A terrain radar must look straight down from a spraying drone's nose. This piece carries it in front of the hub. Coordinates are from the hub's centre, with the nose toward −y.

- Hub: its flat underside ends at y = −192. M3 screws pass through it at (±30, −172). A drain at (0, −140), 3 mm wide, must stay open.
- Radar: a 60 g case, 62 x 50 mm, centred at (0, −243), with its mounting face level with the hub's underside. Four M3 threads, 6 mm deep, at x ±26, y −223 and −263.
- Its radome, 40 x 32 mm, stands 5 mm below that face and needs a free view down.
- Landings reach 3 g. Rain and pesticide mist.
- 200 a year.

The radar's face is level with the hub's underside, so one flat plate under both does the job without a bend or a spacer. The load is tiny: 0.06 x 9.81 x 3 = 1.8 N, 71 mm ahead of the hub screws, or 0.13 N m. Routed 3 mm phenolic laminate is ample, and needs no tool.

The plate is 86 mm wide and runs from y −280 to −158. That gives 34 mm of overlap under the hub and ends well short of the drain. In front it reaches 12 mm past the radar's case and so shields its edge.

A 42 x 34 mm window leaves 1 mm round the radome, which stands 2 mm through the plate with nothing in its view. With 3 mm of plate, an M3 x 8 screw takes 5 mm of the radar's 6 mm threads. Two 38 x 6 mm slots flank the radar.

CAD program (build123d, mm):

```python
"""Radar plate."""

from build123d import *

PLATE_T = 3
M3_CLEAR = 3.4
RADAR_PLATE_W = 86
RADAR_PLATE_Y = (-280, -158)
RADAR_Y = -243
RADAR_FIX, RADAR_SCREWS, RADAR_WINDOW = ((30, -172), (-30, -172)), (52, 40), (42, 34)
RADAR_SLOT_X, RADAR_SLOT = 35.5, (38, 6)


def span(xs, ys, radius=0):
    """A rectangle between two x and two y."""
    size = abs(xs[1] - xs[0]), abs(ys[1] - ys[0])
    with BuildSketch() as s:
        with Locations((sum(xs) / 2, sum(ys) / 2)):
            RectangleRounded(*size, radius) if radius else Rectangle(*size)
    return s.sketch


CORNERS = ((1, 1), (-1, 1), (-1, -1), (1, -1))
RADAR_HOLES = [(sx * RADAR_SCREWS[0] / 2, RADAR_Y + sy * RADAR_SCREWS[1] / 2) for sx, sy in CORNERS]

with BuildPart() as p:
    with BuildSketch():
        add(span((-RADAR_PLATE_W / 2, RADAR_PLATE_W / 2), RADAR_PLATE_Y, 6))
        with Locations((0, RADAR_Y)):
            RectangleRounded(*RADAR_WINDOW, 4, mode=Mode.SUBTRACT)
            with GridLocations(2 * RADAR_SLOT_X, 0, 2, 1):
                SlotOverall(*RADAR_SLOT, rotation=90, mode=Mode.SUBTRACT)
        with Locations(*RADAR_HOLES, *RADAR_FIX):
            Circle(M3_CLEAR / 2, mode=Mode.SUBTRACT)
    extrude(amount=PLATE_T)

result = p.part
```
